On a stretch wrapper's film carriage, two toothed belts run above a steel plate under a sheet metal cover. You are to design the wall round the cover's outer side; a second wall closes the inner side.

The cover's outline, in mm from its outer front corner (x inward, y back), runs through (0, 0), (198, 0), (298, 160), (298, 530) and (0, 530). The lid follows it with 15.5 mm corner radii.

- Height from plate to lid: 181 mm.
- The wall is joined to the lid and to the second wall. Where the two walls meet is your choice.
- Motor plates inside come within 4 mm of the rear side and 6 mm of the outer side, and tensioning a belt shifts them up to 3 mm toward the outer side and 0.6 mm toward the rear.
- It keeps fingers and film scraps out, and carries no load.
- 120 a year.

The motor plates decide the thickness. With the belt fully tensioned, a wall of 1.5 mm sheet clears them by 1.9 mm at the rear and 1.5 mm at the outer side; 3 mm sheet would leave nothing at the outer side. As the wall carries nothing, 1.5 mm DC01 is stiff enough once it is folded and welded to the lid.

A closed ring can't come off a press brake, so the outline has to be split. I put both joints on flat sides, halfway along the slanting front and 178 mm in along the rear, where two straight edges butt for welding. That leaves this wall three folds: one of 58 degrees and two of 90.

The inside radius is 14 mm, so the outside comes to 15.5 and lies flush with the lid's corners. The blank is a plain laser-cut strip, 181 mm wide and about a metre long.

The part in OpenSCAD (millimetres):

```openscad
// Outer skirt. It stands on the plate at z = 0. Here x runs outward, and the cover's outer front corner is at (103, -610).

$fn = 96;

SKIN = 1.52;
PLATE_6 = 6.35;
PLATE_10 = 9.53;
TOP_Z = 1262;
DECK_TOP = TOP_Z + PLATE_10;
CARRIAGE_OUT = 1378;
NOSE_IN = 1180;
NOSE_V = -610;
COVER_IN = 1080;
COVER_BACK = -80;
COVER_KNEE = -450;
NOTCH_U = 1275;
COVER_R = 14;
PILLAR_L = 100;
COVER_PILLAR_L = 75;
MOTOR_PLATE_Z = DECK_TOP + PILLAR_L;
LID_Z = MOTOR_PLATE_Z + PLATE_6 + COVER_PILLAR_L;

function polar(r, angle) = r * [cos(angle), sin(angle)];

function heading(a, b) = atan2(b[1] - a[1], b[0] - a[0]);

// The arc of a left-hand bend at a corner, between the headings before and after.
// The bend's centre lies reach from both legs.
function bend(corner, before, after, reach, radius) =
    let (
        centre = corner + polar(reach / cos((after - before) / 2), (before + after) / 2 + 90),
        steps = ceil($fn * (after - before) / 360)
    )
    [for (i = [0:steps]) centre + polar(radius, before - 90 + (after - before) * i / steps)];

// The line through points, moved to its left by distance, with its corners bent.
function side(points, distance, reach) =
    let (
        last = len(points) - 1,
        ways = [for (i = [0:last - 1]) heading(points[i], points[i + 1])]
    )
    concat(
        [points[0] + polar(distance, ways[0] + 90)],
        [for (i = [1:last - 1])
            for (p = bend(points[i], ways[i - 1], ways[i], reach, reach - distance)) p],
        [points[last] + polar(distance, ways[last - 1] + 90)]
    );

// The section of a bent sheet that lies to the left of the line through points.
// All bends turn left; radius is the inside one.
module strip(points, thickness, radius) {
    near = side(points, 0, radius + thickness);
    far = side(points, thickness, radius + thickness);
    polygon(concat(near, [for (i = [len(far) - 1:-1:0]) far[i]]));
}

function from_notch(points) = [for (p = points) [p[0] - NOTCH_U, p[1]]];

COVER_CORNERS = [[NOSE_IN, NOSE_V], [CARRIAGE_OUT, NOSE_V], [CARRIAGE_OUT, COVER_BACK]];
COVER_SEAMS = [[(NOSE_IN + COVER_IN) / 2, (NOSE_V + COVER_KNEE) / 2], [1200, COVER_BACK]];
points = concat([COVER_SEAMS[0]], COVER_CORNERS, [COVER_SEAMS[1]]);

linear_extrude(height = LID_Z - DECK_TOP)
    strip(from_notch(points), SKIN, COVER_R);
```
